The front of a robot's shoe hides the foot's mechanism and takes the scuffs; with one on each foot, that is 1,000 a year. Heights count from the foot plate's top, and x and y from the ankle, with −y forward. The plate is round in front, ending at y −161, and 106 mm wide; it narrows to 94 mm at y 36. M3 screws rise 5 mm above it at x ±37, y −16 and at x 0, y −136. A heel piece follows at y 36, and the seam leans back by 5° from there. The ankle's centre is 43 mm up. The shin starts 24 mm above it, 72 mm wide and 36 mm forward, and tips 35° forward, 45° back and 15° to each side. Push rods with eyes 24 mm across stand at x ±34, y 44. Expect kicks against door sills.

The cap is symmetrical, so one mould serves both feet. It is PC-ABS, 2.5 mm thick and painted; the mould opens upward, and the walls lean in by 3° from the plate. At 104 mm wide and 160 mm ahead of the ankle, its front stays within the plate, which takes the hard knocks at floor level. Behind the ankle the plate narrows, and the cap's sides overhang it by up to 1.7 mm.

With the shin tipped 35° forward, its lower front edge comes to y −43 at a height of 42 mm, below the shoe's natural top. The mouth therefore reaches forward to y −56. It is 54 mm wide there and opens to 84 mm at the rear, where the rods' eyes pass. If its sides widened evenly from the front to 66 mm at y 10, it would be too narrow for a shin that tips 35° forward and 15° sideways at once: the shin's lower edge then comes to x 33 at y −29 and a height of 43 mm, 4 mm outside such a mouth's edge and 2 mm below the shoe's top, and would strike the cap. The sides therefore slope out from the front corners, and the mouth is 76 mm wide from y −34 to −22, just ahead of the side bosses. That leaves 4 mm beside the shin's edge at that point.

All three screws come from below, so none shows. They hold in heat-set M3 inserts, in bosses 7.5 mm in diameter, because threads cut in plastic would wear with each removal. A field on the instep, 46 × 32 mm up to the mouth, is sunk by 1 mm as decoration, which leaves 1.5 mm of wall there.

CAD program (build123d, mm):

```python
"""Toe cap. The toe cap (-1) or the heel cup (1); z = 0 is the foot plate's top."""

import math
from bisect import bisect
from itertools import accumulate
from build123d import *

X, Y, Z = Vector(1, 0, 0), Vector(0, 1, 0), Vector(0, 0, 1)
BOTH = (1, -1)
PLAY = 0.04
LEAD = 0.5  # lead-in chamfer
CLEAR = {2: 2.4, 2.5: 2.9, 3: 3.4, 4: 4.5, 5: 5.5, 6: 6.6}
WALL = 2.5
SEAM = 0.5
INSERT_D = 4
LAND = 2.5
DRAFT = 1
SUNK_HEAD = 6.72
COUNTERSINK = 7
SEAM_DRAFT, SHUT_DRAFT = 1.5, 3  # of a shell at its seam, and where steel shuts on steel
BOSS_D, BOSS_PILOT = 6.5, 2.3  # for a tapping screw
POST_D = 10
WELL_D = 6.6
POST_FLOOR = 3
TOE_SCREWS, HEEL_SCREWS = [(-37, -16), (37, -16), (0, -136)], [(-18, 67), (18, 67)]
TORSO_SKIN = [(-22, -120, 120, -99, 99, 2.2, 2.2, 0), (15, -121, 121, -100, 100, 2.2, 2.2, 0), (70, -121, 121, -101, 100, 2.4, 2.5, 0), (135, -123, 123, -102, 102, 2.5, 2.7, 0),
              (180, -136, 136, -105, 106, 2.5, 2.8, 0), (222, -145, 145, -115, 110, 2.7, 2.9, 0), (255, -146, 146, -119, 112, 2.9, 3, 0), (300, -146, 146, -114, 112, 2.9, 3, 0),
              (345, -145, 145, -98, 104, 2.8, 2.9, 0), (365, -137, 137, -84, 93, 2.7, 2.7, 0), (380, -121, 121, -68, 78, 2.6, 2.6, 0), (392, -98, 98, -50, 60, 2.5, 2.5, 0), (398, -72, 72, -30, 38, 2.4, 2.4, 0)]
WAIST_SKIN = [(-40, -154, 154, -108, 140, 2.8, 5, 0), (25, -159, 159, -114, 144, 2.8, 5, 0), (46, -154, 154, -112.5, 139, 2.7, 4.4, 0), (70, -143, 143, -108, 126, 2.5, 3.3, 0),
              (98, -131, 131, -102, 106, 2.3, 2.4, 0), (128, -119, 119, -97, 96, 2.2, 2.2, 0)]
SHANK_SKIN = [(-336, -36, 36, -31, 34, 2.8, 3, 0), (-290, -42, 42, -39, 56, 2.7, 4.5, 0), (-238, -51, 51, -47, 73, 2.8, 5.5, 0), (-170, -51, 51, -51, 74, 2.8, 6, 0), (-85, -50, 50, -54, 66, 2.8, 6, 0),
              (-22, -44, 44, -55, 48, 3, 4, 0), (-10, -41, 41, -50, 44, 3.2, 4, 0), (0, -37, 37, -41, 40, 3.4, 4, 0)]
SHOE_SKIN = [(-78, -16, 16, -30, 30, 3, 3, 0), (-73, -34, 34, -44, 44, 3.5, 3.5, 0), (-55, -48.5, 48.5, -56, 56, 6, 6, 0), (0, -48.5, 48.5, -54, 54, 4.5, 4.5, 0), (55, -50, 50, -46, 46, 2.8, 2.8, 0),
             (105, -52, 52, -35, 35, 2.6, 2.6, 0), (135, -45, 45, -28, 28, 2.5, 2.5, 0), (153, -27, 27, -19, 19, 2.3, 2.3, 0), (160, -7, 7, -7, 7, 2, 2, 0)]
SHOE_SEAM, SHOE_SEAM_LEAN = 36, 5
SHOE_MOUTH = [(-27, -56, 8), (27, -56, 8), (38, -34, 8), (38, -22, 3), (30, -22, 3), (33, 10, 30), (42, 26, 10), (42, 65, 7), (26, 65, 6), (21, 61, 6),
              (-21, 61, 6), (-26, 65, 6), (-42, 65, 7), (-42, 26, 10), (-33, 10, 30),
              (-30, -22, 3), (-38, -22, 3), (-38, -34, 8)]  # its two rear notches pass the push rods, and the front ones a shin that tips forward and sideways at once
INSTEP, INSTEP_DEPTH = (-23, 23, -88, -50, 6), 1  # a sunken field before the mouth
STEEP_SKINS = (WAIST_SKIN, SHANK_SKIN)
SWELLS = [(TORSO_SKIN, (66, 288, 50, 5), (88, 290, 46, 5)), (TORSO_SKIN, (76, 25, 40, 3.5), (62, 200, 40, 1.5)), (SHANK_SKIN, (0, -225, 8, 0), (0, -336, 28, 5))]
WAY = {"x": X, "y": Y, "z": Z}
ACROSS = {"x": Plane.YZ, "y": Plane.XZ, "z": Plane.XY}
FAR = 500


def spot(axis, at, level):
    return ACROSS[axis].from_local_coords(at) + WAY[axis] * level


def circle_of(d, count, at=(0, 0), turn=0.5):
    """Points on a bolt circle; the first lies that share of a step from the first axis."""
    return [(at[0] + d / 2 * math.cos(a), at[1] + d / 2 * math.sin(a)) for a in (math.tau * (k + turn) / count for k in range(count))]


def outline(corners):
    """A polygon of (u, v) or (u, v, corner radius)."""
    with BuildSketch() as sketch:
        with BuildLine():
            Polyline([c[:2] for c in corners], close=True)
        make_face()
        for u, v, radius in (c for c in corners if len(c) > 2 and c[2]):
            fillet(sketch.vertices().sort_by_distance((u, v, 0))[0], radius)
    return sketch.sketch


def oblong(u0, u1, v0, v1, radius=0):
    return outline([(u0, v0, radius), (u1, v0, radius), (u1, v1, radius), (u0, v1, radius)])


def pad(sketch, axis, start, end, mode=Mode.ADD):
    extrude(Pos(WAY[axis] * start) * (ACROSS[axis] * sketch), amount=end - start, dir=WAY[axis], mode=mode)


def trim(sketch, axis, start=-FAR, end=FAR):
    pad(sketch, axis, start, end, Mode.INTERSECT)


def drafted(sketch, axis, start, end, angle=SHUT_DRAFT, mode=Mode.ADD):
    """A pad that narrows from start to end."""
    extrude(Pos(WAY[axis] * start) * (ACROSS[axis] * sketch), amount=abs(end - start), dir=WAY[axis] * math.copysign(1, end - start), taper=angle, mode=mode)


def turned(profile, mode=Mode.ADD):
    """Revolves (diameter, z) points about Z."""
    revolve(Plane.XZ * outline([(d / 2, z) for d, z in profile]), Axis.Z, mode=mode)


def even(rows, count):
    """Rows at even steps, on curves that pass through the given ones and never overshoot them."""
    steps = [math.hypot(b[0] - a[0], max(abs(v - u) for u, v in zip(a[1:5], b[1:5]))) for a, b in zip(rows, rows[1:])]
    rates = [[(v - u) / h for u, v in zip(a, b)] for a, b, h in zip(rows, rows[1:], steps)]
    slopes = [rates[0], *([2 * p * q / (p + q) if p * q > 0 else 0 for p, q in zip(a, b)] for a, b in zip(rates, rates[1:])), rates[-1]]
    run, out = [0, *accumulate(steps)], []
    for s in (run[-1] * i / (count - 1) for i in range(count)):
        k = min(bisect(run, s), len(steps)) - 1
        t, h = (s - run[k]) / steps[k], steps[k]
        out.append([(1 + 2 * t) * (1 - t) ** 2 * a + t * (1 - t) ** 2 * h * p + t * t * (3 - 2 * t) * b + t * t * (t - 1) * h * q
                    for a, b, p, q in zip(rows[k], rows[k + 1], slopes[k], slopes[k + 1])])
    return out


def swell(x, z, start, end):
    run, to = Vector(end[:2]) - start[:2], Vector(abs(x), z) - start[:2]
    t = min(max(to.dot(run) / run.length**2, 0), 1)
    half, rise = (a + t * (b - a) for a, b in zip(start[2:], end[2:]))
    return rise * math.cos(math.pi / 2 * min((to - run * t).length / half, 1)) ** 2


def inset_rows(rows, wall=0.0, shut=(False, False)):
    """Even rows, drawn in by a wall; they then run past an end that isn't shut."""
    stations, fine = even(rows, 2 * len(rows) + 4), even(rows, 900)
    if wall:
        z0, z1 = rows[0][0], rows[-1][0]
        low, high = z0 + (wall if shut[0] else -LEAD), z1 - (wall if shut[1] else -LEAD)
        for row in stations:
            row[0] = low + (row[0] - z0) * (high - low) / (z1 - z0)
            near = [(f, math.sqrt(max(wall**2 - (f[0] - row[0]) ** 2, 0))) for f in fine if abs(f[0] - row[0]) <= wall + 1e-6]
            row[1:5] = [way * max(way * f[i] + inset for f, inset in near) for i, way in zip(range(1, 5), BOTH * 2)]
    return stations


def arch(rows, row, half, axis, foot, tilt=0, count=16):
    """One row as an arch that stands on the seam, and leans in from it by the draft."""
    z, *ends, crown = *row[:3], row[7]
    depth, full = half * row[3 + (half > 0)] - foot, row[5 + (half > 0)]
    lean, points = depth * math.tan(math.radians(SEAM_DRAFT if rows in STEEP_SKINS else SHUT_DRAFT)), []
    for u, v in circle_of(2, 2 * count, turn=0)[: count + 1]:
        r = (abs(u) ** full + abs(v) ** full) ** (-1 / full)
        along = crown + (abs(ends[u > 0] - crown) - lean * r * v) * r * u
        rise = sum(swell(along, z, *line) for of, *line in SWELLS if of is rows and half < 0 and v > 0.1)
        points.append(spot(axis, (along, z + tilt * lean * r * v), half * (foot + depth * r * v + rise)))
    ways = [spot(axis, (-lean, s * tilt * lean), s * half * depth) * (math.pi / count) for s in BOTH]
    return Edge.make_spline(points, ways, parameters=list(range(count + 1)), scale=False)


def half_skin(rows, half, axis="y", wall=0.0, shut=(False, False)):
    """The solid on one side of the seam; a shut end has draft. With a wall: the room inside it, which reaches past the seam."""
    stations = inset_rows(rows, wall, shut)
    fade = [max(1 - k / 4, 0) for k in range(len(stations))]
    tilts = [shut[0] * low - shut[1] * high for low, high in zip(fade, fade[::-1])]
    arches = [arch(rows, row, half, axis, -LEAD if wall else SEAM / 2, tilt) for row, tilt in zip(stations, tilts)]
    return Solid.make_loft([Wire([curve, Edge.make_line(curve @ 1, curve @ 0)]) for curve in arches])


def rods(posts, d, start=0, length=120):
    """From each post outward, with draft."""
    return [Solid.make_cone(d / 2, d / 2 + length * math.tan(math.radians(DRAFT)), length, Plane(Vector(at) + way * start, z_dir=way)) for at, way in posts]


def wells(posts):
    return [well.fuse(Solid.make_cylinder(CLEAR[3] / 2, POST_FLOOR, Plane(at, z_dir=way))) for well, (at, way) in zip(rods(posts, WELL_D, POST_FLOOR), posts)]


def hollow(room, posts=(), standoffs=(), bosses=()):
    """Takes the room out, but for a post with a screw well from each point of the frame outward, a land at each standoff, and the bosses or ribs."""
    kept = [*rods(posts, POST_D), *(land(*s) for s in standoffs), *bosses]
    add(room.cut(*kept) if kept else room, mode=Mode.SUBTRACT)
    if posts or standoffs:
        add(wells(posts) + countersinks(standoffs), mode=Mode.SUBTRACT)


def boss(post, d=BOSS_D, bore=BOSS_PILOT):
    """Cored down to the wall, with draft."""
    with BuildPart(mode=Mode.PRIVATE) as p:
        lean = 2 * 60 * math.tan(math.radians(DRAFT))
        turned([(bore + 2 * PLAY, 0), (d, 0), (d + lean, 60), (bore - 0.6 * lean, 60)])
    return Plane(post[0], z_dir=post[1]) * p.part


def land(at, way, length):
    """The flat inside a moulded shell that bears on a standoff; it has draft along y."""
    end = Vector(at) + way * length
    if way.Y:
        return Solid.make_loft([Wire.make_rect(POST_D + depth / 2, POST_D + depth / 2, Plane(end + way * depth, X, way)) for depth in (0, 20)], ruled=True)
    near, far = end.Y - math.copysign(POST_D / 2, end.Y), math.copysign(150, end.Y)
    rise = [(y - end.Y) * math.copysign(math.tan(math.radians(DRAFT)), far) for y in (near, far)]
    ends = [Pos(0, y, 0) * (Plane.XZ * oblong(end.X - r * way.X, end.X + 30 * way.X, end.Z - POST_D / 2 - r, end.Z + POST_D / 2 + r)) for y, r in zip((near, far), rise)]
    return Solid.make_loft([sketch.wire() for sketch in ends], ruled=True)


def countersinks(standoffs, length=2 * WALL):
    with BuildPart(mode=Mode.PRIVATE) as hole:
        turned([(0, -LAND - 1), (CLEAR[3], -LAND - 1), *((d, (d - SUNK_HEAD) / 2) for d in (CLEAR[3], COUNTERSINK)), (COUNTERSINK, length), (0, length)])
    return [Plane(Vector(at) + way * (spacer + LAND), Z, way) * hole.part for at, way, spacer in standoffs]


def shoe_skin(wall=0):
    return Pos(0, 0, -SEAM / 2) * (Plane.XZ * half_skin(SHOE_SKIN, 1, "y", wall, (True, True)))


def shoe_form(half):
    with BuildPart() as p:
        add(shoe_skin())
        trim(Pos(SHOE_SEAM, 0) * Rot(Z=-SHOE_SEAM_LEAN) * oblong(half * SEAM / 2, half * FAR, -FAR, FAR), "x")
    return p.part


def instep():
    with BuildPart() as p:
        pad(oblong(*INSTEP), "z", 0, 60)
        add(shoe_skin(INSTEP_DEPTH), mode=Mode.SUBTRACT)
    return p.part


half = -1

with BuildPart() as p:
    add(shoe_form(half))
    hollow(shoe_skin(WALL), bosses=[boss(((x, y, -1), Z), INSERT_D + 3.5, INSERT_D) for x, y in (TOE_SCREWS if half < 0 else HEEL_SCREWS)])
    if half < 0:
        add(instep(), mode=Mode.SUBTRACT)
    drafted(outline(SHOE_MOUTH), "z", 10, 60, DRAFT, Mode.SUBTRACT)

result = p.part
```
